To turn the snow blower, the operator squeezes a finger lever under the left grip. It pulls a cable that uncouples one wheel. Design that lever; we need 3,000 a year.

Origin at its pivot, x forward, z up.
- Pivot: a shoulder screw, 10 mm in diameter and 4 mm long, on the side of a bracket. The lever runs on the bracket's right face, and the grip's middle is 19 mm to the left of that face.
- Grip: 35 mm in diameter, its axis 34 mm above the pivot. It begins 66 mm behind the pivot and runs rearward.
- Cable: leaves forward and 25° downward. It needs at least 13 mm of pull, against a spring force of about 16 N plus friction.
- The grip is to stop the lever at full pull.

It is worked with thick gloves, in frost and wet, and must be easy to tell from the other controls.

Gloved fingers need a broad pad, while the pivot wants a flat plate. One piece of 3 mm S235 gives both: it is laser cut, then a pad 34 mm long and nearly 30 mm wide is bent over at the rear. It is deburred and painted red to stand out.

The lever reaches 102 mm behind the pivot, which puts the pad under the grip's front end. The plate rises on the way, so that at full pull the pad's upper face lies flat on the underside of the grip, 16.5 mm above the pivot. The grip is the stop, and no other is needed.

The cable's eye is 40 mm from the pivot. A swing of 22° moves it about 15 mm, which leaves some slack over the 13 mm asked for. I set the eye so that it swings 11° to each side of square to the cable, and the leverage hardly changes. The finger's arm is about twice the cable's, so 16 N in the cable takes about 8 N at the pad. The pivot hole is 10.2 mm.

The model, in OpenSCAD:

```openscad
// Trigger. As it lies when pulled, with its pad on the grip.

$fn = 96;

SHOULDER = 10;
PLATE = 3;
GRIP_Z = 1000;
GRIP_D = 35;
TRIGGER_PIVOT = [-712, 966];
TRIGGER_ARM = 40;
TRIGGER_PULL = 22;
TRIGGER_SLOPE = 25;

function polar(r, angle, center = [0, 0]) = center + r * [cos(angle), sin(angle)];

TRIGGER_L = 102;
TRIGGER_PAD = 34;
arm_angle = 270 - TRIGGER_SLOPE - TRIGGER_PULL / 2;
TRIGGER_EYE = polar(TRIGGER_ARM, arm_angle);

bend = GRIP_Z - GRIP_D / 2 - TRIGGER_PIVOT[1] + PLATE;

// The arm, drawn tight round the pivot and the eye
module arm() {
    hull() {
        circle(r = 11);
        translate(TRIGGER_EYE) circle(r = 6);
    }
}

module blade() {
    polygon([
        [0, 11],
        [TRIGGER_PAD - TRIGGER_L, bend + 13],
        [-TRIGGER_L, bend + 9],
        [-TRIGGER_L, bend],
        [TRIGGER_PAD - TRIGGER_L + 4, bend],
        [0, -11],
    ]);
}

module pivot_hole() {
    circle(d = SHOULDER + 0.2);
}

module eye_hole() {
    translate(TRIGGER_EYE) circle(d = 3);
}

// The pad, bent from the lower edge of the blade with inside radius PLATE
pad_end = 28 + PLATE / 2;
module pad() {
    steps = $fn / 4;
    center = [2 * PLATE, 0];

    translate([TRIGGER_PAD / 2 - TRIGGER_L, -PLATE, bend])
        rotate([90, 0, 90])
            linear_extrude(height = TRIGGER_PAD, center = true)
                polygon(concat(
                    [[0, 1]],
                    [for (i = [0 : steps]) polar(2 * PLATE, 180 + 90 * i / steps, center)],
                    [[pad_end, -2 * PLATE], [pad_end, -PLATE]],
                    [for (i = [0 : steps]) polar(PLATE, 270 - 90 * i / steps, center)],
                    [[PLATE, 1]]
                ));
}

union() {
    rotate([90, 0, 0])
        linear_extrude(height = PLATE)
            difference() {
                union() {
                    arm();
                    blade();
                }
                pivot_hole();
                eye_hole();
            }
    pad();
}
```
